A lifting plate is carried at its right end only; at the left a slider in an upright aluminium channel keeps it from swinging to the front or rear. Design that slider, 300 a year. Take the channel's mouth and middle plane as datum. The channel is 22.6 mm wide, 20.8 mm deep and anodised. The plate's bracket has a flat seat that begins 6 mm outside the mouth, with two M4 screws from above, 18 mm outside the mouth and 5.5 mm to each side of the middle. An upright wall of the bracket stands 17 mm from the middle plane. The slider takes up to 97 N sideways and travels 370 mm up and down 100 times a day at 50 mm/s. No grease is allowed near the wafers.

No grease and a light load suggest a plain plastic slider rather than a roller with its bearing. Acetal runs dry on anodised aluminium and is easily milled from plate.

The block is 22 mm wide, so it has 0.3 mm of play on each side of the 22.6 mm channel. It reaches 16 mm in and stays 4.8 mm off the channel's floor, because only the side faces should guide. At 8 mm thick, the 97 N press on a flat of about 12 × 8 mm with 1 MPa, which is mild for acetal, though wear over years is still to be tested.

The two holes are 5.5 mm for M4 screws. That lets the slider shift by 0.75 mm and find the middle of its channel before the screws are tightened on washers. Corners of 3 mm radius ease it into the mouth, and tumbling takes off the burrs.

The part in CadQuery (millimetres):

```python
"""Follower. The channel's mouth is at x = -232 and opens toward +x, its middle plane is at y = 139, and the bracket's seat is at z = 0."""

import cadquery as cq

CLEAR = {1.6: 1.8, 3: 3.4, 4: 4.5, 5: 5.5, 6: 6.6}
FOLLOWER_X = (-248, -204)
FOLLOWER_Y = (128, 150)
FOLLOWER_T = 8
FOLLOWER_SCREWS = [(-214, 133.5), (-214, 144.5)]


def slab(x, y, z, radius=0):
    body = (
        cq.Workplane("XY", origin=(x[0], y[0], z[0]))
        .box(x[1] - x[0], y[1] - y[0], z[1] - z[0], centered=False)
    )
    return body.edges("|Z").fillet(radius) if radius else body


def make_follower():
    return (
        slab(FOLLOWER_X, FOLLOWER_Y, (0, FOLLOWER_T), 3)
        .faces(">Z")
        .workplane(origin=(0, 0, FOLLOWER_T))
        .pushPoints(FOLLOWER_SCREWS)
        .hole(CLEAR[5])
    )


result = make_follower()
```
